The side walls of a robot's vacuum gripper are aluminium profiles stacked on edge, and at mid-length this plate ties the top one to the next below. The outer faces are flush. Level slots, 10 mm wide and made for M8 slot nuts, run along them; from the topmost slot the others lie 45 and 90 mm lower. The first two belong to the top profile, the third to the one that carries the load. Each wall's plate bears about 400 N downward when a carton is lifted briskly, and some sideways swing. The gripper hangs at the end of a long arm, so grams count. 800 a year.

Slots hold a nut against a pull across them, but let it slide along them. The plate therefore needs a wide grip on the top profile and a straight line down to the lower one, which makes it a T.

Three M8 screws sit 45 mm apart in the top slot and keep the plate from turning. Two more follow down the stem, one in each lower slot. The last screw alone carries the lower profile: 400 N on 8 x 4 mm is only 12.5 MPa, and the profiles' edges bear on each other when the load swings.

I laser-cut it from 4 mm 6061-T6, 132 mm wide and 132 mm high. The sides taper from the bar to the stem, which removes metal that carries nothing and leaves no inner corner to crack. Tumbling breaks the edges.

The model, in build123d:

```python
"""Tee plate."""

import math
from build123d import *

CUT = Mode.SUBTRACT


def polar(r, angle):
    return r * math.cos(math.radians(angle)), r * math.sin(math.radians(angle))


def about_z(x=0, y=0, turn=0):
    return Plane((x, y, 0), (*polar(1, turn), 0), (0, 0, 1))


CLEAR = {3: 3.4, 4: 4.5, 5: 5.5, 6: 6.6, 8: 9, 10: 11, 12: 13.5, 16: 17.5, 20: 22}
CENTRE = [(0, 0)]
ON_Z = about_z()
JOIN_T = 4
GRID = 45
TEE_PLATE = [(-66, 21, 3), (-66, -21, 3), (-21, -111, 3), (21, -111, 3), (66, -21, 3), (66, 21, 3)]
TEE_HOLES = [(-GRID, 0), (0, 0), (GRID, 0), (0, -GRID), (0, -2 * GRID)]


def outline(*corners):
    """A face through corners (x, y) or (x, y, radius)."""
    turn = sum(a[0] * b[1] - a[1] * b[0] for a, b in zip(corners, corners[1:] + corners[:1]))
    with BuildSketch() as sketch:
        Polygon(*[c[:2] for c in corners[::1 if turn > 0 else -1]], align=None)
        for x, y, radius in (c for c in corners if len(c) == 3):
            fillet(sketch.vertices().sort_by_distance((x, y, 0))[0], radius)
    return sketch.sketch


def extruded(on, start, end, corners, draft=0, mode=Mode.ADD):
    extrude(on.offset(start) * outline(*corners), end - start, taper=draft, mode=mode)


def rounds(on, d, start, end, at=CENTRE, mode=Mode.ADD):
    with Locations(on.offset((start + end) / 2)), Locations(*at):
        Cylinder(d / 2, abs(end - start), mode=mode)


corners = TEE_PLATE
holes = TEE_HOLES

with BuildPart() as plate:
    extruded(ON_Z, 0, JOIN_T, corners)
    rounds(ON_Z, CLEAR[8], 0, JOIN_T, holes, CUT)

result = plate.part
```
